When a crane's claw lands, its hoist cord goes slack, and a sprung lever must lift the cord's pulley and press a switch; 1,500 a year are needed. The lever turns on a plain bush, 6 mm outside, and from that pivot the pulley's stud (a 4 mm press fit) sits 28 mm to the left, a fixed 6 mm sleeve lies 28.5 mm left and 7 mm below, a fixed 2 mm pin stands 15 mm left and 1 mm above, and a spring pulls down on a 2 mm pin 9 mm to the right. The switch's tip waits 22 mm left and 4.8 mm above and needs 2.5 mm of press; the pulley, whose middle stands 6 mm in front of the lever's, pushes down with 8 N in normal lifting and 54 N if the motor stalls.

With the cord tight, the lever should rest and not bend. Its lower edge lies on the fixed sleeve, only 0.5 mm from the pulley's axis, so even the 54 N barely bends it. Acting 6 mm in front, it twists the lever with 324 N mm. That is 36 MPa of shear in a section of 8 × 2 mm, and I estimate about twice that stress beside the stop pin's hole, still below the steel's yield. So flat 2 mm steel is enough, and its edge is 4 mm below the axis, where the sleeve's top is.

- **Lift:** the fixed pin stands in a 4.6 mm hole, which lets the lever rise 2.3 mm there. At the switch that is 2.3 × 22 / 15 = 3.4 mm: 0.8 mm of gap and 2.6 mm of press.
- **Local width:** the lever swells to 11 mm round the bush and 9 mm round the stop hole, so at least 2.2 mm of metal remains beside each.
- **Fits:** the holes for bush, stud and spring pin are reamed to 6, 4 and 2 mm for pressing.

It is laser-cut, tumbled and zinc plated.

The model, in CadQuery:

```python
"""Slack lever."""

import math
import cadquery as cq

SIDES = (-1, 1)
PLATE = 2
ROD_Z = 732
AXLE_HALF = 28
RIDE = 14
AXLE_Z = ROD_Z + RIDE
MODULE = 1
TEETH = 24
MESH = MODULE * TEETH
WORM_HOLES = [(x, s * 9) for x in (-9, 24) for s in SIDES]  # face of a JGY-370 worm gear motor
SPOOL_AT = (23.5, 689)
TRAVEL_AT = (-SPOOL_AT[0], AXLE_Z - math.sqrt(MESH ** 2 - (AXLE_HALF - SPOOL_AT[0]) ** 2))
REST_AT = (TRAVEL_AT[0] + WORM_HOLES[2][0], TRAVEL_AT[1] + WORM_HOLES[2][1])
REST_D = 6
CORD_X = -6
PULLEY_R = 7
LEVER_W, LEVER_TAIL, LEVER_PIN, LEVER_PLAY, LEVER_SPARE = 8, 9, -15, 2.3, 0.3
LEVER_AT = (29, REST_AT[1] + (REST_D + LEVER_W) / 2)
LEVER_ARM = CORD_X + PULLEY_R - LEVER_AT[0]

p = (
    cq.Workplane("XY")
    .moveTo((LEVER_ARM + LEVER_TAIL) / 2, 0)
    .slot2D(LEVER_TAIL - LEVER_ARM + LEVER_W, LEVER_W)
    .extrude(PLATE)
    .union(cq.Workplane("XY").circle(5.5).extrude(PLATE))
    .union(cq.Workplane("XY").moveTo(LEVER_PIN, 0).circle(4.5).extrude(PLATE))
)
for x, d in ((0, 6), (LEVER_ARM, 4), (LEVER_TAIL, 2), (LEVER_PIN, 2 + LEVER_PLAY + LEVER_SPARE)):
    p = p.cut(cq.Workplane("XY").moveTo(x, 0).circle(d / 2).extrude(PLATE))

result = p
```
